A hand-drawn latch needs an end to its travel, so that nobody crushes its spring. The same piece should give the spring a proper seat.

It slides on a 12 mm pin. Measure from the near side of a 4 mm cross pin through that pin: the piece rests against it, and the spring pushes it there. The bracket's leg, with a 12.6 mm hole, is 64 mm away at rest. The latch must stop after 40 mm of pull, with the piece against that leg.

The spring lies round the pin between leg and piece. It is 20 mm outside, of 1.3 mm wire, 78 mm long when free, and closes solid at about 13 mm. A hard tug may bring 200 N. The latch is outdoors in dust and rain and gets no oil. One per machine, 120 a year.

A flanged bush does both jobs. It is turned from free-cutting steel 11SMnPb30, which suits a small lathe part with little load, and zinc plated against rust.

The overall length sets the travel: 64 - 40 = 24 mm. Of this the flange takes 2.5 mm and the body 21.5 mm. When the body meets the leg, the spring is still 21.5 mm long, well short of closing.

The flange is 24 mm across, so the 20 mm spring sits fully on it and cannot slip over the cross pin. The body is 16 mm in diameter, which keeps the spring central with 0.7 mm of room all round.

The bore is 12.5 mm, free on the pin even when dusty. The end that meets the leg has about 60 mm² of contact, so 200 N makes little more than 3 MPa. Its edge has a 0.3 mm chamfer, and a 0.5 mm fillet joins body and flange.

The model, in OpenSCAD:

```openscad
// Latch stop.

$fn = 96;

BUSH_FILLET = 0.5;
BUSH_CHAMFER = 0.3;
BUSHING_BORE = 12.5;
LATCH_GAP = 68;
LATCH_CROSS = 4;
LATCH_PULL = 40;
WASHER_T = 2.5;
SPRING_L = LATCH_GAP - LATCH_CROSS - WASHER_T;
STOP_D = 16;
STOP_FLANGE = 24;
STOP_L = SPRING_L - LATCH_PULL;  // ends the pull before the spring closes
flange_d = STOP_FLANGE;
flange_l = WASHER_T;
body_d = STOP_D;
body_l = STOP_L;
bore = BUSHING_BORE;

module profile() {
    top = flange_l + body_l;
    polygon(concat(
        [
            [bore / 2, 0],
            [flange_d / 2, 0],
            [flange_d / 2, flange_l]
        ],
        // fillet between flange and body
        [for (a = [270 : -7.5 : 180])
            [body_d / 2 + BUSH_FILLET * (1 + cos(a)),
             flange_l + BUSH_FILLET * (1 + sin(a))]],
        [
            [body_d / 2, top - BUSH_CHAMFER],
            [body_d / 2 - BUSH_CHAMFER, top],
            [bore / 2, top]
        ]
    ));
}

rotate_extrude() profile();
```
